- End wall of the tub that encloses a robot's instruments; 200 a year.
- Datum: bottom edge, middle of the outer face.
- Tub: eight-sided, 414 mm wide over its walls, its corners cut 49 mm at 45°. The floor, 411 mm wide, lies inside the walls, flush with their bottom edge. The wall closes one end and both its corners.
- Deck: underside at z 235.3. A foam seal on the wall's top edge needs a 1.4 mm gap; at each groove it leaves the corner face and follows the groove's back.
- Deck tabs with M3 threads lie behind the wall at z 230.8: two at y ±74, and one behind each corner face, 42 mm from its inner edge.
- Side walls have a grip groove, 37 mm deep, from z 192 to z 226.3, which must run out through the corner faces.
- The module is lifted by its deck; this wall carries only the tub.
- Visible, wiped daily with peroxide.

Since the wall carries almost nothing, 1.52 mm sheet of 316 is enough, and every gram saved helps whoever lifts the module.

End face and both corner faces are one blank with two 45° bends. Three separate plates would add two upright welds per end, on show and in need of polishing. The middle face is 316 mm wide. The wall is 233.9 mm high, which leaves the seal its 1.4 mm.

The laser cuts the grooves' outlets before bending: 34.3 mm high, starting 18.5 mm along each corner face, where the back of the side's groove meets it. Above each outlet a strip of 7.6 mm remains. It carries the tab's screw hole and covers the tab. It does not close the tub: the groove's back does that, and the seal follows it.

Four 3.4 mm holes take the M3 screws. They sit close under the top edge, about 1.4 mm from it, which is acceptable only because they hold a light cover.

The model, in OpenSCAD:

```openscad
// Module end.

$fn = 96;

SKIN = 1.52;
CLEAR_3 = 3.4;
BASE_TOP = 282;
RAIL_H = 68;
MODULE_L = 480;
MODULE_W = 414;
MODULE_CUT = 49;
MODULE_Z = BASE_TOP + RAIL_H;
DECK_Z = 588;
DECK_T = 2.66;
DECK_UNDER = DECK_Z - DECK_T;
DECK_GAP = 1.4;
GROOVE_Z = 542;
GROOVE_DEPTH = 37;
LIP_H = 9;
TAB_Y = 74;
TAB_WING = 42;
SIDES = [1, -1];

MODULE_H = DECK_UNDER - MODULE_Z;
TUB_H = MODULE_H - DECK_GAP;

groove = DECK_UNDER - LIP_H - GROOVE_Z;
start = (MODULE_CUT - GROOVE_DEPTH) * sqrt(2) + SKIN;
bend_r = 2 * SKIN;  // outside radius of the bends
eps = 0.1;

// Between the inner corners of an eight-sided shell.
function side_length(length, cut) = length - 2 * cut - 2 * SKIN * tan(22.5);

// One side of the bent sheet, at a depth below its outer face.
function sheet_line(length, width, cut, depth) =
    let (
        x = side_length(length, cut) / 2 - length / 2 + (SKIN - depth) / sqrt(2),
        y = width / 2 - SKIN + (SKIN - depth) / sqrt(2),
        bend_y = width / 2 - cut - bend_r * tan(22.5),
        r = bend_r - depth,
        step = 360 / $fn
    )
    concat(
        [[x, -y]],
        [for (a = [-45 : step : 0]) [r * cos(a) - bend_r, r * sin(a) - bend_y]],
        [for (a = [0 : step : 45]) [r * cos(a) - bend_r, r * sin(a) + bend_y]],
        [[x, y]]
    );

// An end face with its two wings; the face lies on x = 0.
module end_section(length, width, cut) {
    near = sheet_line(length, width, cut, 0);
    far = sheet_line(length, width, cut, SKIN);
    polygon(concat(near, [for (i = [len(far) - 1 : -1 : 0]) far[i]]));
}

// A place on the outside of an end panel's wing, z pointing out.
module on_wing(width, cut, side, along, z) {
    translate([0, side * (width / 2 - cut), z])
        rotate([0, 0, side * 45])
            translate([0, side * along, 0])
                rotate([90, 0, 90])
                    children();
}

module hole(d, depth) {
    translate([0, 0, -depth - eps])
        cylinder(d = d, h = depth + 2 * eps);
}

module rounded_rectangle(width, height, r) {
    offset(r = r)
        square([width - 2 * r, height - 2 * r], center = true);
}

difference() {
    linear_extrude(height = TUB_H)
        end_section(MODULE_L, MODULE_W, MODULE_CUT);

    for (side = SIDES) {
        // Grooves, open at the ends of the wings
        on_wing(MODULE_W, MODULE_CUT, side, start + 40, GROOVE_Z - MODULE_Z + groove / 2)
            linear_extrude(height = 4 * SKIN, center = true)
                rounded_rectangle(80, groove, 3);

        // Tab holes in the face and the wings
        translate([0, side * TAB_Y, MODULE_H - LIP_H / 2])
            rotate([90, 0, 90])
                hole(CLEAR_3, SKIN);
        on_wing(MODULE_W, MODULE_CUT, side, TAB_WING, MODULE_H - LIP_H / 2)
            hole(CLEAR_3, SKIN);
    }
}
```
